The lid of an open cooling bath is a flat steel plate with a handle. Between them goes a cover that sheds water and carries a raised warning triangle, to be read from the front.

- Plate: 163 mm wide, 164 mm front to rear, 1.5 mm thick, with corner radii of 55 mm at the front and 19 mm at the rear. The cover lies on it, centred, and stays within its edge.
- Handle: two feet, each 5.6 × 17 mm, 37 mm left and right of the centre, on a level seat.
- Screws: two tapping screws, 2.9 × 16 mm, come up through plate and cover into the feet and clamp all three. They need about 7 mm in the handle.
- Load: the screws' squeeze, and the lid's weight of about 4 N.
- Surroundings: bath from -20 to 20 °C, room from 5 to 35 °C, splashes of water and glycol.
- Production: 1,000 covers a year.

Water must run off, but the handle needs a level seat. The cover is therefore a low hipped roof: its edge is 5 mm high, and it rises to 7.5 mm at a flat of 86 × 22 mm. That height also suits the screws, which keep 16 - 1.5 - 7.5 = 7 mm for the handle.

I injection-mould it in ABS, since one shot gives roof, screw bosses and warning sign. Roof and edge are 2.2 mm thick and the underside is open, so it cools evenly. The edge leans inward by 0.3 mm to leave the mould.

Under each handle foot a 6.6 mm boss reaches down to the plate. It takes the screw's squeeze, which would otherwise press the hollow roof down. The holes are 3.4 mm, so the screws cut their thread only in the handle.

The outline measures 149 × 150 mm and leaves 7 mm of plate showing all round. The triangle, 22 × 19 mm over its rounded corners, stands 0.7 mm proud on the front slope. An empty border would give no warning to read, so an exclamation mark stands inside it, 10 mm high, 2 mm wide and raised by the same 0.7 mm.

The part in FreeCAD (millimetres):

```python
"""Lid cover."""

import math

import FreeCAD as App
import Part
from FreeCAD import Vector

CLEAR_M3 = 3.4
WALL = 2.2
ROOT_R = 0.7
LID_W = 149
LID_L = 150
LID_FRONT_R = 48
LID_REAR_R = 12
LID_EDGE = 5
LID_CROWN = 7.5
HANDLE_X = 37
RIDGE_L, RIDGE_W = 2 * HANDLE_X + 12, 22
SIGN_W, SIGN_H, SIGN_Y, SIGN_LINE, SIGN_RISE = 25, 21, -50, 1.2, 0.7
MARK_W, MARK_H, MARK_Y = 2, 10, 3
X = Vector(1, 0, 0)


def level(edges, z):
    return [e for e in edges if all(abs(p.z - z) < 0.01 for p in [e.CenterOfMass] + [v.Point for v in e.Vertexes])]


def rounded(z, corners):
    """A closed wire whose corners are (u, v, radius)."""
    count = len(corners)
    points = [Vector(u, v, z) for u, v, radius in corners]
    arcs = []
    for i, corner in enumerate(points):
        radius = corners[i][2]
        back = (points[i - 1] - corner).normalize()
        ahead = (points[(i + 1) % count] - corner).normalize()
        half = back.getAngle(ahead) / 2
        reach = radius / math.tan(half)
        middle = (back + ahead).normalize() * (radius / math.sin(half) - radius)
        arcs.append((corner + back * reach, corner + middle, corner + ahead * reach))
    edges = []
    for i in range(count):
        following = arcs[(i + 1) % count]
        edges.append(Part.LineSegment(arcs[i][2], following[0]).toShape())
        edges.append(Part.Arc(*following).toShape())
    return Part.Wire(edges)


def lid_outline(z, grow, w=LID_W, length=LID_L, front=LID_FRONT_R, rear=LID_REAR_R):
    u, v = w / 2 + grow, length / 2 + grow
    return rounded(z, [(-u, -v, front + grow), (u, -v, front + grow), (u, v, rear + grow), (-u, v, rear + grow)])


draft = 0.3


def hipped_roof(inset):
    """A low hipped roof with a flat for the handle."""
    ridge = lid_outline(LID_CROWN - inset, 0, RIDGE_L, RIDGE_W, 4, 2)
    return Part.makeLoft([lid_outline(0, -inset), lid_outline(LID_EDGE - inset, -inset - draft), ridge], True, True)


lid = hipped_roof(0)
lid = lid.makeFillet(1.8, level(lid.Edges, LID_EDGE))
lid = lid.cut(hipped_roof(WALL))
lid = lid.makeFillet(ROOT_R, level(lid.Edges, LID_EDGE - WALL))

# raised warning triangle
triangle = Part.Face(rounded(0, [(-SIGN_W / 2, 0, 2), (SIGN_W / 2, 0, 2), (0, SIGN_H, 2)]))
rise = Vector(0, 0, SIGN_RISE)
border = triangle.extrude(rise).cut(triangle.makeOffset2D(-SIGN_LINE).extrude(rise))
sign = Part.makeBox(2 * SIGN_W, SIGN_H + 4, 0.5, Vector(-SIGN_W, -2, -0.5)).fuse(border)
# exclamation mark: its dot, then its stroke
u = MARK_W / 2
for low, high in ((MARK_Y, MARK_Y + MARK_W), (MARK_Y + 2 * MARK_W, MARK_Y + MARK_H)):
    mark = Part.Face(rounded(0, [(-u, low, 0.8), (u, low, 0.8), (u, high, 0.8), (-u, high, 0.8)]))
    sign = sign.fuse(mark.extrude(rise))
# the foot of border and mark, without the longer edges of the base plate
sign = sign.makeFillet(0.6, [e for e in level(sign.Edges, 0) if e.Length < SIGN_H])

slope = math.degrees(math.atan2(LID_CROWN - LID_EDGE, (LID_L - RIDGE_W) / 2 - draft))
roof = App.Placement(Vector(0, -RIDGE_W / 2, LID_CROWN), App.Rotation(X, slope))
spot = App.Placement(Vector(0, SIGN_Y + RIDGE_W / 2, -0.02), App.Rotation())
lid = lid.fuse(sign.transformed((roof * spot).toMatrix()))

# handle bosses, tapered by 1 degree towards the bottom
boss_h = LID_CROWN - 1
boss_r = 6.6 / 2
for x in (-HANDLE_X, HANDLE_X):
    lid = lid.fuse(Part.makeCone(boss_r - boss_h * math.tan(math.radians(1)), boss_r, boss_h, Vector(x, 0, 0)))
lid = lid.makeFillet(ROOT_R, [e for e in level(lid.Edges, LID_CROWN - WALL) if e.isClosed()])

for x in (-HANDLE_X, HANDLE_X):
    lid = lid.cut(Part.makeCylinder(CLEAR_M3 / 2, 2 * LID_CROWN, Vector(x, 0, -LID_CROWN / 2)))

result = lid
Part.show(result)
```
